- Carries the column of a sprue picker and turns with it on a fixed hub, 90° by hand; then it is clamped.
- Datum: the swivel axis and the hub's flat top.
- Hub head: 93.9 mm across, 6.2 mm high. A clamp ring under the head must stay 0.2 mm clear of this part when it grips.
- Ring: four M8 threads at x = ±57, y = ±12 mm.
- An 8 mm stop dowel stands 5.3 mm above the hub's top, 32 mm from the axis, at 45° from +x towards +y before the turn; it must limit the turn to 90°, anticlockwise seen from above.
- Column: 90 mm square steel tube with a 5 mm wall, welded on top.
- A spring-pin housing with an M14 x 1.5 thread, 8.5 mm long, sits at x = 0, y = -57 mm.
- Overturning moment: 180 N m. 300 a year.

Because the column is welded on, the flange is a laser-cut S235 disc. Welding pulls it out of flat, so it starts as 15 mm plate and is faced to 12 mm afterwards. Face, recess, slot and holes are then cut in one set-up.

The recess is 94 mm wide and 6 mm deep. Against a head of 6.2 mm, that gives the 0.2 mm gap which lets the ring grip. At mid-side the column's walls stand 40 to 45 mm from the axis, over the rim of the head, so the load goes down through solid metal.

Six millimetres remain above the recess, enough to hide the dowel's 5.3 mm. Its slot is 8.6 mm wide and runs through 90° at 32 mm radius.

At 134 mm across, the disc leaves about 4 mm outside the 9 mm clamp holes.

The model, in CadQuery:

```python
"""Upper flange. z = 0 is its underside, 6 mm below the hub's flat top; Z points up to the column."""

from math import cos, radians, sin
import cadquery as cq


def polar(radius, angle):
    return radius * cos(radians(angle)), radius * sin(radians(angle))


CLEAR = {3: 3.4, 4: 4.5, 5: 5.5, 6: 6.6, 8: 9, 10: 11}
LEAD = 0.5
FLANGE_D = 134
FLANGE_T = 12
HUB_HEAD = 94
HUB_RECESS = 6
CLAMP_SCREWS = (114, 24)
SWIVEL = 90
STOP_R = 32
STOP_ANGLE = 45
STOP_SLOT = 8.6
INDEX_R = 57

# Disc with the hub's recess in its underside
flange = (
    cq.Workplane("XY")
    .circle(FLANGE_D / 2)
    .extrude(FLANGE_T)
    .faces("<Z")
    .workplane()
    .hole(HUB_HEAD, HUB_RECESS)
    .faces("<Z")
    .edges(cq.selectors.RadiusNthSelector(0))
    .chamfer(LEAD)
)

# Clamp screws and index hole
flange = (
    flange.faces(">Z")
    .workplane(origin=(0, 0, FLANGE_T))
    .rarray(*CLAMP_SCREWS, 2, 2)
    .hole(CLEAR[8])
    .faces(">Z")
    .workplane(origin=(0, 0, FLANGE_T))
    .pushPoints([(0, -INDEX_R)])
    .hole(14)
)

# Curved slot for the swivel stop
inner, outer = STOP_R - STOP_SLOT / 2, STOP_R + STOP_SLOT / 2
middle, end = STOP_ANGLE - SWIVEL / 2, STOP_ANGLE - SWIVEL
stop_slot = (
    cq.Workplane("XY")
    .moveTo(*polar(inner, STOP_ANGLE))
    .threePointArc(polar(inner, middle), polar(inner, end))
    .tangentArcPoint(polar(outer, end), relative=False)
    .threePointArc(polar(outer, middle), polar(outer, STOP_ANGLE))
    .tangentArcPoint(polar(inner, STOP_ANGLE), relative=False)
    .close()
    .extrude(FLANGE_T)
)

result = flange.cut(stop_slot)
```
